Until a motor is wired, its power connector must be kept free of dust and knocks. What needs covering is a plastic shroud 7.6 x 15.2 mm, 5.9 mm high, with its corners cut off by 0.6 mm and its sides drawn in by 0.6°; the contacts inside end below its rim. Round its foot runs a sunk gasket seat, 10 x 17.6 mm outside, which should stay clean too. The cover has to stay on in transport, come off by hand without a tool, and is then thrown away. Make 60,000 a year, as cheaply as possible.

A soft cap that grips by its own stretch needs no latch, so it is a plain box in TPE that can be pulled off its mould core. The room inside is 7.3 x 14.9 mm, 0.3 mm less than the shroud each way, and has the same 0.6° draft, so it grips over the whole height. It is 5.9 mm deep and stops on the shroud's rim.

With walls of 1.55 mm at its foot the cap is 10.4 x 18 mm there. That reaches 0.2 mm past the gasket seat on every side and covers it. The top is 1.25 mm thick, and the cap stands 7.15 mm high. Its outside has 1° of draft, and the top edge is rounded by 0.9 mm.

CAD program (CadQuery, mm):

```python
"""Power cap."""

import math
import cadquery as cq

POWER_SHROUD = (7.6, 15.2, 5.9)  # under its cap
CAP_WALL, CAP_GRIP = 1.25, 0.3


def slope(angle):
    return math.tan(math.radians(angle))


def outline(length, width, radius):
    """A rounded rectangle."""
    return cq.Sketch().rect(length, width).vertices().fillet(radius)


def block(length, width, height, radius, draft=0.0):
    """A rounded block on the plane z = 0 that narrows away from it."""
    less = height * slope(draft)
    return (
        cq.Workplane("XY")
        .placeSketch(
            outline(length, width, radius),
            outline(length - 2 * less, width - 2 * less, radius).moved(cq.Location(cq.Vector(0, 0, height))),
        )
        .loft(ruled=True)
    )


def cap_room(size, corner):
    return block(size[0] - CAP_GRIP, size[1] - CAP_GRIP, size[2], corner, 0.6)


size = POWER_SHROUD
corner = 0.8
wall = 1.4

cap = (
    block(size[0] + 2 * wall, size[1] + 2 * wall, size[2] + CAP_WALL, corner + wall, 1)
    .faces(">Z")
    .edges()
    .fillet(0.9)
    .cut(cap_room(size, corner))
)

result = cap
```
